Hydraulic cylinders on a forestry head swing on 25 mm pins, and this part is the eye at a cylinder's end. It sits between two ears with a 42 mm gap and carries a bronze bush, 28 mm outside and 40 mm long, that turns on the pin. It is fixed to a rod or an end cap that has a locating spigot of 11.8 mm diameter and 8 mm length, pointing at the pin's axis and square to it. The force is up to 32 kN in push and 31 kN in pull. Grit and water reach the joint, so it needs a grease nipple, which has to be reachable from the side while the cylinder is in place. With 13 in each head, 780 are made a year.

Thirteen eyes a head justify one plain shape for rods and caps alike: a ring of S355 hollow bar, 50 mm outside, 28 mm inside and 40 mm wide. It leaves 1 mm of play at each ear.

The pull meets two walls of 11 mm, one of them drilled 6 mm for the nipple: 31,000 / (11 × 74) = 38 MPa. The bush sees 32,000 / (25 × 40) = 32 MPa.

A 12 mm cross hole takes the spigot, which centres the eye for welding. The spigot is 8 mm long and the wall 11 mm, so it stops short of the bush. The bush's bore is finished after welding, which would otherwise distort it, and has a 0.5 mm chamfer to lead the bush in.

The M6 nipple's hole is at 90° to the spigot, clear of the weld and open to the side. The outer edges are chamfered 1 mm.

The part in CadQuery (millimetres):

```python
"""Short eye."""

import cadquery as cq

EYE_D, SHORT_EYE, EYE_SOCKET, LEAD_IN = 50, 40, 12, 0.5
NIPPLE = 6  # DIN 71412 grease nipple, M6; the short eye's nipple stands square to the rod

outside, inside, width = EYE_D, 28, SHORT_EYE  # outside, bore for an ISO 3547 bush, width

tube = (
    cq.Workplane("XY")
    .circle(outside / 2)
    .circle(inside / 2)
    .extrude(width / 2, both=True)
    .edges("%CIRCLE")
    .edges(cq.selectors.RadiusNthSelector(-1))
    .chamfer(1)
    .edges("%CIRCLE")
    .edges(cq.selectors.RadiusNthSelector(0))
    .chamfer(LEAD_IN)
)

socket = cq.Workplane("YZ").circle(EYE_SOCKET / 2).extrude(outside / 2)
nipple = cq.Workplane("XZ").circle(NIPPLE / 2).extrude(-outside / 2)

result = tube.cut(socket).cut(nipple)
```
